Vacuum has to pass from a fixed housing into a turning 39 mm shaft, between two lip seals. A ring between the seals keeps them apart and lets the air through.

- Housing bore: 46 mm. A 2.5 mm passage enters it at mid-height between the seals.
- Each seal has a flange 45.6 mm across and 0.5 thick, facing the ring.
- The housing's step and the cover's foot, which press on the flanges from outside, stand 4.4 mm apart. Each flange must be squeezed by 0.1 mm, so that it can't turn.
- The shaft has one 1.8 mm hole, at the same mid-height and at any angle. The ring mustn't throttle it.
- The shaft must never touch the ring.
- Made 400 times a year.

The squeeze sets the height: 4.4 less two flanges of 0.4 mm is 3.6 mm. Outside, the ring measures 45.9 mm, which slides into the housing. Its 40.4 mm bore stays 0.7 mm clear of the shaft and still backs the seal flanges.

Air arrives at one point but may leave at any angle, so a groove 2 mm wide runs round the outside, down to 44 mm. It carries air both ways, about 4 mm² in all, against 2.5 mm² in the shaft's hole. Three cross holes of 1.8 mm add up to 7.6 mm², and the gap inside the ring does the rest.

The groove leaves a 0.8 mm land on either side, and 1.8 mm of wall beneath it. I turn the ring from 6061-T6 tube, face it to length, since that length sets the squeeze, and drill the holes in a jig.

The part in OpenSCAD (millimetres):

```openscad
// Lantern ring. It stands between the two shaft seals, and leads the vacuum from the housing's passage to the shaft.

$fn = 180;

GALLERY_W = 2;
SEAL_STEP = 3;
GLAND_W = 2.4;
LANTERN_D = 46;
LANTERN_BORE = 40.4;
LANTERN_ROOT = 44;
LANTERN_H = 2 * SEAL_STEP - GLAND_W;
LANTERN_HOLES = 3;
CROSS_HOLE_D = 1.8;

module drill_inward(r, angle, z, d, depth) {
    rotate([0, 0, angle])
        translate([r, 0, z])
            rotate([0, -90, 0])
                cylinder(d = d, h = depth);
}

module sleeve(bore_d, outer_d, length) {
    rotate_extrude()
        translate([bore_d / 2, 0])
            square([(outer_d - bore_d) / 2, length]);
}

difference() {
    sleeve(LANTERN_BORE, LANTERN_D - 0.1, LANTERN_H);
    translate([0, 0, (LANTERN_H - GALLERY_W) / 2])
        sleeve(LANTERN_ROOT, LANTERN_D, GALLERY_W);
    for (k = [0 : LANTERN_HOLES - 1])
        drill_inward(LANTERN_D / 2, k * 360 / LANTERN_HOLES, LANTERN_H / 2, CROSS_HOLE_D, 4);
}
```
